Flat aerials may later be added to the flanks of a drone's payload case. This cover protects the space for them.

- The flank is a flat metal wall 158 mm high, and 76 mm wide between two corner columns.
- Measured from the middle of the cover, across and up, two 2.9 mm screws enter the wall at (−8, 64) and (16, −64) mm.
- A space of at least 60 × 110 × 4 mm must stay free behind the cover, and radio waves must pass through its face.
- Both flanks use the same part.
- On the right flank, the two screws also hold an aluminium strap, 22 mm wide and 1.2 mm thick, which runs across the cover's face from one screw to the other.
- Rain and full sun for years.

Radio waves have to pass, so metal and carbon are out. ASA lets them through and keeps its colour in the sun. On the right flank, though, the metal strap blocks a band 22 mm wide through the middle of the face, and an aerial 60 mm wide can't clear it. The strap must be left off before an aerial is fitted there; the same screws then hold the cover alone, as on the left flank. The part is a shallow injection-moulded tray, 72 × 146 mm and 6 mm deep, which leaves 2 mm to each column.

The face and the rim are 1.5 mm thick, so the space behind is 4.5 mm deep and 69 mm wide. The two screws go through bosses that reach down to the flank; without them, tightening would dish the face. Both bosses stand close to the ends, which leaves about 121 mm of clear length between them.

The screws are offset to opposite sides of the middle. Turned half round, the same tray fits the other flank. Side walls have 2° of draft, the inside edge round the face has a 1 mm radius, and the mould opens straight without slides.

CAD program (build123d, mm):

```python
"""Side radome."""

from math import radians, tan
from build123d import *

CUT = Mode.SUBTRACT
CLEAR = {2: 2.4, 2.2: 2.5, 2.5: 2.9, 2.9: 3.3, 3: 3.4, 4: 4.5}
DRAFT = 1
INSIDE_R = 1
RADOME_SIZE = (72, 146, 6)
BRACE_BOLTS = [(-8, 64), (16, -64)]


def oblong(length, width, radius=0, at=((0, 0),)):
    with BuildSketch() as sketch:
        with Locations(*at):
            RectangleRounded(length, width, radius) if radius else Rectangle(length, width)
    return sketch.sketch


def level(z):
    return Plane.XY.offset(z)


def pad(sketch, plane, height, taper=0, mode=Mode.ADD, both=False):
    extrude(plane * sketch, amount=abs(height), dir=plane.z_dir * (1 if height > 0 else -1), taper=taper, both=both, mode=mode)


def rod(at, along, d, length, taper=0):
    plane = Plane(at, z_dir=along)
    if taper:
        return Solid.make_cone(d / 2, d / 2 - length * tan(radians(taper)), length, plane)
    return Solid.make_cylinder(d / 2, length, plane)


def boss(at, along, d, length, taper=0):
    add(rod(at, along, d, length, taper))


def bore(at, along, d, length, taper=0):
    add(rod(at, along, d, length, taper), mode=CUT)


width, height, depth = RADOME_SIZE
with BuildPart() as part:
    pad(oblong(width, height, 3), level(0), depth, 2)
    pad(oblong(width - 3, height - 3, 1.5), level(0), depth - 1.5, 2, CUT)
    fillet(part.edges(Select.LAST).group_by(Axis.Z)[-1], INSIDE_R)
    for x, y in BRACE_BOLTS:
        boss((x, y, depth - 1), (0, 0, -1), 6.6, depth - 1, DRAFT)
        bore((x, y, 0), (0, 0, 1), CLEAR[2.9], depth)

result = part.part
```
